At the back of a pipe-crawling saw carriage, one axle ties two side plates together and carries a free-running wheel at each end. From the middle, each plate lies between 102 and 110 mm and has a 20 mm hole. Outside it, from 110 to 143 mm, sits the sleeve that the wheel runs on, bored 20 mm as far as 138 and 15.2 mm beyond, and an end washer with a 19 mm boss has to clamp sleeve and plate together; the chain pulls each wheel with up to 4.5 kN at 139.5 mm, the pipe presses it with up to 4.3 kN at 115 mm, the work is wet, and 200 axles are needed a year.

If both forces bend the same way, the moment at the plate's middle is 4.5 x 33.5 + 4.3 x 9 = 189 N m. In the 20 mm seat that is 241 MPa, which 42CrMo4 bears.

The axle is turned at both ends from 25 mm bright bar. The bar's own diameter stays between the plates, and its shoulders at 102 mm set their distance. The 20 mm seat ends at 137 mm, 1 mm short of the step in the sleeve. The 15 mm tip ends at 142.2 mm, 0.8 mm short of the sleeve's end. So the washer presses on the sleeve and never on the axle, and the sleeve clamps the plate against the shoulder.

The tip has to be this thin: the sleeve needs an inward lip for the 19 mm boss to land on. Each end is tapped M8, 16 mm deep, for the washer's screw. Zinc plating keeps rust off.

The model, in FreeCAD:

```python
"""Rear axle."""

import FreeCAD as App
import Part
from FreeCAD import Vector

PLATE_IN = 102
REAR_SEAT = 20
REAR_TIP = 15
REAR_STEP = 137
REAR_END = 143
COARSE = {4: 0.7, 5: 0.8, 6: 1, 8: 1.25, 10: 1.5, 12: 1.75, 20: 2.5}


def steps(*runs, edge=0.5):
    """Points (radius, z) of a stepped round face, its outer corners chamfered. A run is (diameter, where it ends)."""
    points = []
    for k, (d, end) in enumerate(runs):
        points += [(d / 2, end - edge), (d / 2 - edge, end)]
        if k + 1 < len(runs):
            points.append((runs[k + 1][0] / 2, end))
    return points


def tapped_end(z, d=8, depth=16):
    core, drilled = d - COARSE[d], depth + 2 * COARSE[d]
    return [(d / 2, z), (d / 2, z - depth), (core / 2, z - depth), (core / 2, z - drilled), (0, z - drilled - 0.3 * core)]


def both_ends(half):
    """The profile of a bar that is the same at both ends."""
    return half + [(r, -z) for r, z in reversed(half)]


tip_end = REAR_END - 0.8
REAR_AXLE = both_ends(steps((25, PLATE_IN), (REAR_SEAT - 0.02, REAR_STEP), (REAR_TIP, tip_end)) + tapped_end(tip_end))

points = [Vector(r, 0, z) for r, z in REAR_AXLE]
half_section = Part.Face(Part.makePolygon(points + points[:1]))

result = half_section.revolve(Vector(0, 0, 0), Vector(0, 0, 1), 360)
Part.show(result)
```
